- Closes the dry belt case on the side of a robot's wrist; a fitter takes it off to check the belt.
- Datum: the centre of the large pulley end, on the case's milled rim. The second pulley's axis is 85 mm away along x.
- The case's outline is two arcs, 60 mm radius at the datum and 38 mm at the second axis, joined by tangents. Its room has radii of 47 and 27 mm.
- M5 threads in the rim: 53.5 mm from the datum at 85°, 180° and 275°, and 32.5 mm from the second axis at ±65°.
- The shafts turn up to 4 mm below the rim. The head of the belt's tension roller screw stands still, 3 mm below it.
- No oil or pressure inside, cardboard dust outside. Cartons may knock against it: take 300 N.
- 400 a year.

The case has a flat rim and the shafts end below it, so a flat plate is enough and nothing has to be bent or milled. I cut it by laser from aluminium sheet, 5052-H32, and paint it. Holes and outline come from the same cut.

The outline follows the case exactly, so no edge stands out that a carton or hose could catch on. Five 5.5 mm holes clear the M5 screws. They lie in the middle of the rim, with 3.7 mm of sheet outside the large end's holes.

The sheet is 4 mm thick. Over the 94 mm room, 300 N pushes its middle in by about 0.1 mm, far from the 3 mm that would bring it to the roller's screw, or the 4 mm to the shafts. Stiffness alone would allow thinner sheet. Since the case is dry and without pressure, the plate lies on bare metal with no gasket to renew when a fitter looks at the belt.

The model, in FreeCAD:

```python
"""Belt cover."""

import math
import FreeCAD as App
import Part
from FreeCAD import Vector


def polar(radius, angle):
    return radius * math.cos(math.radians(angle)), radius * math.sin(math.radians(angle))


CLEARANCE = {3: 3.4, 4: 4.5, 5: 5.5, 6: 6.6, 8: 9, 10: 11, 12: 13.5, 16: 17.5, 20: 22}
CASE_TOP_R = 60
CASE_END_R = 38
IDLER_X = 85
BELT_COVER_T = 4
BELT_COVER_SCREWS = [polar(53.5, a) for a in (85, 180, 275)] + [(IDLER_X + x, y) for x, y in (polar(32.5, a) for a in (-65, 65))]


def pear(r0, r1, apart):
    """Two circles on the x axis and their tangents."""
    angle = math.degrees(math.acos((r0 - r1) / apart))
    (x0, y0), (x1, y1) = polar(r0, angle), polar(r1, angle)
    top0, bottom0 = Vector(x0, y0, 0), Vector(x0, -y0, 0)
    top1, bottom1 = Vector(apart + x1, y1, 0), Vector(apart + x1, -y1, 0)
    outline = [
        Part.Arc(top0, Vector(-r0, 0, 0), bottom0),
        Part.LineSegment(bottom0, bottom1),
        Part.Arc(bottom1, Vector(apart + r1, 0, 0), top1),
        Part.LineSegment(top1, top0),
    ]
    return Part.Face(Part.Wire([curve.toShape() for curve in outline]))


cover = pear(CASE_TOP_R, CASE_END_R, IDLER_X).extrude(Vector(0, 0, BELT_COVER_T))
holes = [Part.makeCylinder(CLEARANCE[5] / 2, BELT_COVER_T + 2, Vector(x, y, -1)) for x, y in BELT_COVER_SCREWS]
cover = cover.cut(holes)

result = cover
Part.show(result)
```
